This plate holds a rubber cable bush in the middle of a slewing ring's open bore. The ring's top face is flat, with a 110 mm bore and an outside of 150. It has four M8 threads, 11 deep, on a 125 mm circle at 0, 90, 180 and 270°.

Eight sunk screws hold the ring itself, on a 130 mm circle starting at 22.5°. Their counterbores are 15.4 mm across at the mouth, and a key must reach them with the plate in place. The bush has a groove 5 mm wide and 74 mm in diameter between lips of 86, and the plate's edge sits in that groove. The only load is the tug of the leads as they twist up to 138° each way. Nothing may stand more than 18 mm above the ring's face. Dry indoor use; 600 a year.

The bush's groove settles two sizes: 5 mm of thickness and a 74 mm hole. The load is only the tug of leads, so a flat laser-cut blank of 6061-T6 aluminium does the job with no bends and no machining.

A round plate big enough to reach the four threads would cover the eight ring screws. The outline is therefore a four-pointed star. Each point is a 10 mm radius round a 9 mm hole for an M8 screw, and reaches 72.5 mm from the centre, inside the ring's edge at 75.

Between the points the sides are hollow arcs, tangent to the rounded tips. They pass the counterbores with about 2.4 mm to spare. At its narrowest the plate still reaches 47.5 mm from the centre, so it supports the bush's 43 mm lip all round with 4.5 mm beyond it.

The part in CadQuery (millimetres):

```python
"""Star plate."""

import math
import cadquery as cq


def polar(r, angle):
    return r * math.cos(math.radians(angle)), r * math.sin(math.radians(angle))


def circle_of(d, count, first=0.0, about=(0, 0)):
    return [(about[0] + x, about[1] + y) for x, y in (polar(d / 2, first + 360 * k / count) for k in range(count))]


def turned_by(angle, points):
    (c, s) = polar(1, angle)
    return [(c * x - s * y, s * x + c * y, *rest) for x, y, *rest in points]


CLEARANCE = {2.5: 2.9, 3: 3.4, 4: 4.5, 5: 5.5, 6: 6.6, 8: 9}
STAR_CIRCLE = 125
STAR_HOLES = circle_of(STAR_CIRCLE, 4)
STAR_T, STAR_TIP, STAR_WAIST, STAR_BORE = 5, 10, 47.5, 74


def star_outline():
    tip, reach = STAR_CIRCLE / 2, STAR_WAIST - STAR_TIP
    centre = (tip**2 - reach**2) / (tip * math.sqrt(2) - 2 * reach)  # of the hollow side, which is tangent to both tips
    touch = cq.Vector(tip, 0) + (cq.Vector(*polar(centre, 45)) - cq.Vector(tip, 0)).normalized() * STAR_TIP
    outline = cq.Workplane("XY").moveTo(touch.x, -touch.y)
    for angle in range(0, 360, 90):
        outline = outline.threePointArc(*turned_by(angle, [(tip + STAR_TIP, 0), (touch.x, touch.y)]))
        outline = outline.threePointArc(*turned_by(angle, [polar(STAR_WAIST, 45), (touch.y, touch.x)]))
    return outline.close()


star = (
    star_outline()
    .moveTo(0, 0)
    .circle(STAR_BORE / 2)
    .pushPoints(STAR_HOLES)
    .circle(CLEARANCE[8] / 2)
    .extrude(STAR_T)
)

result = star
```
